Rotor shaft for a 2000 rpm servo motor, peak torque 10.5 N m. Everything is measured from the mounting face, positive into the motor.

Output: 19 h6, tip at -35, key 6 x 6 x 25 from the tip with its floor 15.5 mm from the far side, M5 thread in the tip. Pulley hubs up to 25 mm long must stop before they touch the pilot, which ends at -3. The belt pulls 390 N at -17.5; thrust is 150 N either way.

Along the shaft:
- rubber lip seal for 20 mm, from -2.7 to 4.3, pushed on over the output end;
- ball bearing 20 x 14 from 6 to 20, with a DIN 471 circlip in front;
- rotor core and its end rings, 24 mm bore, from 30 to 121, pressed on from the rear;
- ball bearing 15 x 11 from 125 to 136;
- encoder hub on a 9 mm taper, 1 in 10, from 153 to 163, with an M3 screw.

With the bearing middles at 13 and 130.5 mm, the belt bends the shaft most at the front bearing: about 11,300 N mm at a 19.5 mm relief, or 16 MPa. C45 has ample strength, so the fits decide the shape. The shaft is turned and the keyway milled. The seal's track is hardened, and the seats are ground.

From the core's seat the diameters fall toward the rear: 24, 19, 15, 12 and 9 mm. Core, rear bearing and encoder therefore each pass the seats behind their own. A 26 mm collar between 20 and 30 mm stops the front bearing on one side and the core on the other. The core's seat is knurled to 24.04 mm, which carries the torque without a key.

A square shoulder of 19.6 mm at -5.5 stops the pulley 2.5 mm short of the pilot. From it a short ramp lifts the seal's lip to 20 mm. Reliefs beside both bearing shoulders and the core's let the grinding wheel run out.

The model, in FreeCAD:

```python
"""Shaft."""

import math

import FreeCAD as App
import Part
from FreeCAD import Vector

FLANGE_T = 8
HOUSING_L = 125
SHIELD_T = 8
HOUSING_Z = FLANGE_T
SHIELD_Z = HOUSING_Z + HOUSING_L
LEAD_IN = 0.5
SPIGOT_L = 4.5
FRONT_BEARING = (20, 47, 14)  # 6204
FRONT_BEARING_Z = 6
BORE_CLIP_Z = FRONT_BEARING_Z + FRONT_BEARING[2]
REAR_BEARING = (15, 35, 11)  # 6202
REAR_BEARING_Z = SHIELD_Z - 8
DECK = SHIELD_T + SPIGOT_L  # the face that carries the encoder
DECK_Z = SHIELD_Z + DECK
SHEET_T, SHEETS = 0.5, 170
STACK_L = SHEET_T * SHEETS
STACK_Z = 33
RING_T = 3
SHAFT_D, SHAFT_OUT, SHAFT_PLAY = 19, 35, 0.01
SHAFT_STEP, SHOULDER_D, SHOULDER_RAMP = 5.5, 19.6, 0.8  # a square shoulder stops a pulley short of the pilot
KEY_W, KEY_L, KEY_FLOOR, KEY_FIT = 6, 25, 15.5, 0.02
TIP_THREAD, TIP_DRILL = 12.5, 17
BEARING_FIT, KNURL_FIT = 0.01, 0.04  # interference
COLLAR_D, CORE_BORE, REAR_COLLAR_D, NECK_D = 26, 24, 19, 12
SHAFT_CLIP_T, SHAFT_CLIP_GROOVE, SHAFT_CLIP_SLOT = 1.2, 19, 1.3  # DIN 471 20
RELIEF_W, RELIEF_DEPTH = 1.3, 0.25  # grinding reliefs
TAPER_D, TAPER_L, TAPER = 9, 10, 0.1
STUB_THREAD, STUB_DRILL = 8, 11
ENCODER_Z = DECK_Z + 8.5
HUB_PROUD = 1
TAPER_Z = ENCODER_Z - HUB_PROUD
PITCH = {2: 0.4, 2.5: 0.45, 3: 0.5, 4: 0.7, 5: 0.8}


def lean(depth, angle):
    return depth * math.tan(math.radians(angle))


def section(points):
    """Half of a round piece's section, from (radius, z)."""
    corners = [Vector(r, 0, z) for r, z in points]
    return Part.Face(Part.makePolygon(corners + corners[:1]))


def drilled_section(d, depth, thread=0):
    """A blind hole along +z at the thread's diameter, with the rest of its tap drill."""
    core = (d - PITCH[d]) / 2
    return section([(0, 0), (d / 2, 0), (d / 2, thread), (core, thread), (core, depth), (0, depth + lean(core, 20))])


def tapped_hole(d, depth, thread):
    return drilled_section(d, depth, thread).revolve(Vector(0, 0, 0), Vector(0, 0, 1), 360)


CORE_SEAT_Z = (STACK_Z - RING_T, STACK_Z + STACK_L + RING_T)
SHAFT_END_Z = TAPER_Z + TAPER_L


def shaft_profile():
    """Radius and z from the output end to the encoder's taper."""
    out, front, collar, core = (SHAFT_D - SHAFT_PLAY) / 2, (FRONT_BEARING[0] + BEARING_FIT) / 2, COLLAR_D / 2, (CORE_BORE + KNURL_FIT) / 2
    back, rear, neck, stub = REAR_COLLAR_D / 2, (REAR_BEARING[0] + BEARING_FIT) / 2, NECK_D / 2, TAPER_D / 2
    clip, rear_end, c = FRONT_BEARING_Z - SHAFT_CLIP_T, REAR_BEARING_Z + REAR_BEARING[2], LEAD_IN
    return [
        (out - 2 * c, -SHAFT_OUT), (out, 2 * c - SHAFT_OUT), (out, -SHAFT_STEP), (SHOULDER_D / 2, -SHAFT_STEP), (front, SHOULDER_RAMP - SHAFT_STEP),  # output end, shoulder, ramp for the seal's lip
        (front, clip), (SHAFT_CLIP_GROOVE / 2, clip), (SHAFT_CLIP_GROOVE / 2, clip + SHAFT_CLIP_SLOT), (front, clip + SHAFT_CLIP_SLOT),
        (front, BORE_CLIP_Z - RELIEF_W), (front - RELIEF_DEPTH, BORE_CLIP_Z - RELIEF_W), (front - RELIEF_DEPTH, BORE_CLIP_Z), (collar, BORE_CLIP_Z),  # front bearing
        (collar, CORE_SEAT_Z[0]), (core - RELIEF_DEPTH, CORE_SEAT_Z[0]), (core - RELIEF_DEPTH, CORE_SEAT_Z[0] + RELIEF_W), (core, CORE_SEAT_Z[0] + RELIEF_W),
        (core, CORE_SEAT_Z[1]), (core - c, CORE_SEAT_Z[1] + 2 * c), (back, CORE_SEAT_Z[1] + 2 * c),  # knurled seat of the core
        (back, REAR_BEARING_Z), (rear - RELIEF_DEPTH, REAR_BEARING_Z), (rear - RELIEF_DEPTH, REAR_BEARING_Z + RELIEF_W), (rear, REAR_BEARING_Z + RELIEF_W),
        (rear, rear_end), (rear - c, rear_end + 2 * c), (neck, rear_end + 2 * c),  # rear bearing
        (neck, TAPER_Z - 3), (stub, TAPER_Z - 1.5), (stub, TAPER_Z), (stub - TAPER * (TAPER_L - c) / 2, SHAFT_END_Z - c), (stub - TAPER * TAPER_L / 2 - c, SHAFT_END_Z)]


tip, stub = tapped_hole(5, TIP_DRILL, TIP_THREAD), tapped_hole(3, STUB_DRILL, STUB_THREAD)
shaft = section([(0, -SHAFT_OUT), *shaft_profile(), (0, SHAFT_END_Z)]).revolve(Vector(0, 0, 0), Vector(0, 0, 1), 360)
tip.translate(Vector(0, 0, -SHAFT_OUT))
shaft = shaft.cut(tip)
stub.Placement = App.Placement(Vector(0, 0, SHAFT_END_Z), App.Rotation(Vector(1, 0, 0), 180))
shaft = shaft.cut(stub)

# the keyway runs out at the tip
floor, half = KEY_FLOOR - SHAFT_D / 2, (KEY_W - KEY_FIT) / 2
key_start, key_end = -SHAFT_OUT - 1, KEY_L - SHAFT_OUT
left, right = Vector(floor, -half, key_end - half), Vector(floor, half, key_end - half)
sides = Part.makePolygon([right, Vector(floor, half, key_start), Vector(floor, -half, key_start), left])
end = Part.Arc(left, Vector(floor, 0, key_end), right).toShape()
keyway = Part.Face(Part.Wire(sides.Edges + [end])).extrude(Vector(KEY_W, 0, 0))
shaft = shaft.cut(keyway)

result = shaft
Part.show(result)
```
